Air chamber of a disc brake, 120 a year. Heights are from its underside.

A ring piston works upward in it, sealed at 150 outside and at 72 in the floor. At rest its step is at 20, and its 158 mm flange lies on the chamber's rim at 34. Four 12 x 28 steel pins on a 122 circle, at 45° and every 90°, stand up from the floor into ways 14 deep in the piston and stop it from turning. The flange has two opposite notches, 19 wide, from 75.2 mm radius outward, to show how it goes on.

Below, four M6 screws on a 94 circle, at the same angles, hold the chamber down. Air comes through a G1/8 fitting from the side, midway between pins, at 7 bar. The torque reaches 260 N m. The piston must come out for service.

The chamber is turned from 6061-T6, then milled for its few features. It is 165 across, which leaves 7.5 mm of wall round the bore; 7 bar stresses it to 7 MPa.

The floor is 19 mm thick because it holds the pins. Each takes 260/(4 × 0.061) = 1.07 kN and is pressed 15 deep, which leaves 4 mm under it and 13 mm standing up, 12 of them in the piston at rest. The M6 threads come 11 mm up from below, further in than the pins.

The G1/8 port enters at 9.5 mm height. A 4 mm drilling leads inward and another up through the floor, so the air comes in under the piston.

Two dogs, 16 wide and 8 high, remain of the rim. They enter the notches with play and carry nothing. Two nicks in the rim, 6 wide and 1.5 deep, take a lever to lift the piston.

CAD program (build123d, mm):

```python
"""Brake chamber."""

import math
from collections import namedtuple
from build123d import *

ROD_THREAD = 30
STAND_PCD = 94
CHAMBER_D, CHAMBER_H, CHAMBER_FLOOR, CHAMBER_BORE, CHAMBER_NECK = 165, 34, 19, 150, 72
DOG_W, DOG_H, DOG_BORE, BRAKE_PORT_Z, BRAKE_PORT_R = 16, 8, 154, 9.5, 63
PRY_W, PRY_DEEP, PRY_ANGLE = 6, 1.5, 45  # a nick in the chamber's rim on either side, to lever the piston out
TORQUE_PIN_D = 12
TORQUE_PIN_PCD = 122
TORQUE_PIN_SEAT = 15
TORQUE_PIN_BORE = TORQUE_PIN_D - 0.03
FOUR = [45 + 90 * k for k in range(4)]
G34, G12, G38, G18 = (26.441, 1.814), (20.955, 1.814), (16.662, 1.337), (9.728, 0.907)  # ISO 228 pipe threads: diameter, pitch
COARSE = {5: 0.8, 6: 1, 8: 1.25, 10: 1.5, 12: 1.75, 16: 2, 20: 2.5}
CORE = {5: 4.2, 6: 5, 8: 6.8, 10: 8.5, 12: 10.2, 16: 14, 20: 17.5, ROD_THREAD: 28, G34[0]: 24.5, G12[0]: 19, G38[0]: 15.25, G18[0]: 8.8}
Y = Vector(0, 1, 0)
Z = Vector(0, 0, 1)
ON_Z = (Align.CENTER, Align.CENTER, Align.MIN)
Drilled = namedtuple("Drilled", "at along d depth blind thread pitch thread_depth sink ream", defaults=(False, 0, 0, 0, 0, False))


def tapped(at, along, thread, depth, blind=False, pitch=0):
    """A tapped hole; a blind one is drilled two pitches beyond its thread."""
    pitch = pitch or COARSE[thread]
    return Drilled(at, along, CORE[thread], depth + 2 * pitch * blind, blind, thread, pitch, depth)


def polar(diameter, angle, z=0):
    return diameter / 2 * math.cos(math.radians(angle)), diameter / 2 * math.sin(math.radians(angle)), z


def half_section(*corners):
    """The sketch of a turned piece from its corners: (diameter, z) or (diameter, z, chamfer)."""
    points = [Vector(c[0] / 2, c[1]) for c in corners]
    rim = []
    for k, (corner, here) in enumerate(zip(corners, points)):
        beside = points[k - 1], points[(k + 1) % len(points)]
        rim += [here + (p - here).normalized() * corner[2] for p in beside] if corner[2:] else [here]
    with BuildSketch(Plane.XZ) as section:
        Polygon(*rim, align=None)
    return section.sketch


def drill(holes):
    """Takes the holes out of the piece that is being built."""
    for h in holes:
        mouth = h.thread or h.d
        corners = [(0, 0), (h.sink, 0), (mouth, (h.sink - mouth) / 2)] if h.sink else [(0, 0), (mouth, 0)]
        if h.thread:
            corners += [(h.thread, h.thread_depth)] + [(h.d, h.thread_depth)] * (h.depth > h.thread_depth)
        corners += [(h.d, h.depth)] * (h.depth > h.thread_depth) + [(0, h.depth + 0.3 * h.d * h.blind)]
        place = Plane(h.at, z_dir=h.along)
        revolve(place * half_section(*corners), Axis(h.at, h.along), mode=Mode.SUBTRACT)


def round_bar(at, along, diameter, length, mode=Mode.ADD):
    """Adds or takes away a cylinder that starts at a point."""
    with Locations(Plane(at, z_dir=along)):
        Cylinder(diameter / 2, length, align=ON_Z, mode=mode)


def block(xs, ys, zs, mode=Mode.ADD):
    with Locations((min(xs), min(ys), min(zs))):
        Box(abs(xs[1] - xs[0]), abs(ys[1] - ys[0]), abs(zs[1] - zs[0]), align=(Align.MIN,) * 3, mode=mode)


CHAMBER_SPOT_D, CHAMBER_SPOT = 15, 0.5
CHAMBER_HOLES = [tapped(polar(STAND_PCD, a), Z, 6, 11, True) for a in FOUR] + [
    tapped((0, CHAMBER_D / 2, BRAKE_PORT_Z), -Y, G18[0], 10, True, G18[1]),
    Drilled((0, CHAMBER_D / 2, BRAKE_PORT_Z), -Y, 4, CHAMBER_D / 2 - BRAKE_PORT_R + 2, True),
    Drilled((0, BRAKE_PORT_R, CHAMBER_FLOOR), -Z, 4, CHAMBER_FLOOR - BRAKE_PORT_Z, True)]
TORQUE_PIN_SEATS = [Drilled(polar(TORQUE_PIN_PCD, a, CHAMBER_FLOOR), -Z, TORQUE_PIN_BORE, TORQUE_PIN_SEAT) for a in FOUR]

top = CHAMBER_H + DOG_H
with BuildPart() as chamber:
    revolve(half_section((CHAMBER_NECK, 0), (CHAMBER_D, 0, 1), (CHAMBER_D, top), (DOG_BORE, top), (DOG_BORE, CHAMBER_H),
                         (CHAMBER_BORE + 2, CHAMBER_H), (CHAMBER_BORE, CHAMBER_H - 2),
                         (CHAMBER_BORE, CHAMBER_FLOOR), (CHAMBER_NECK + 2, CHAMBER_FLOOR), (CHAMBER_NECK, CHAMBER_FLOOR - 2)), Axis.Z)
    for side in (-1, 1):  # what stays of the rim are two dogs, which show how the piston goes on its pins and carry nothing
        block((side * DOG_W / 2, side * CHAMBER_D), (-CHAMBER_D, CHAMBER_D), (CHAMBER_H, top), Mode.SUBTRACT)
    with Locations(Pos(0, 0, CHAMBER_H - PRY_DEEP) * Rot(0, 0, PRY_ANGLE)):
        Box(CHAMBER_D + 2, PRY_W, PRY_DEEP, align=ON_Z, mode=Mode.SUBTRACT)
    drill(CHAMBER_HOLES + TORQUE_PIN_SEATS)
    round_bar((0, CHAMBER_D / 2, BRAKE_PORT_Z), -Y, CHAMBER_SPOT_D, CHAMBER_SPOT, Mode.SUBTRACT)

result = chamber.part
```
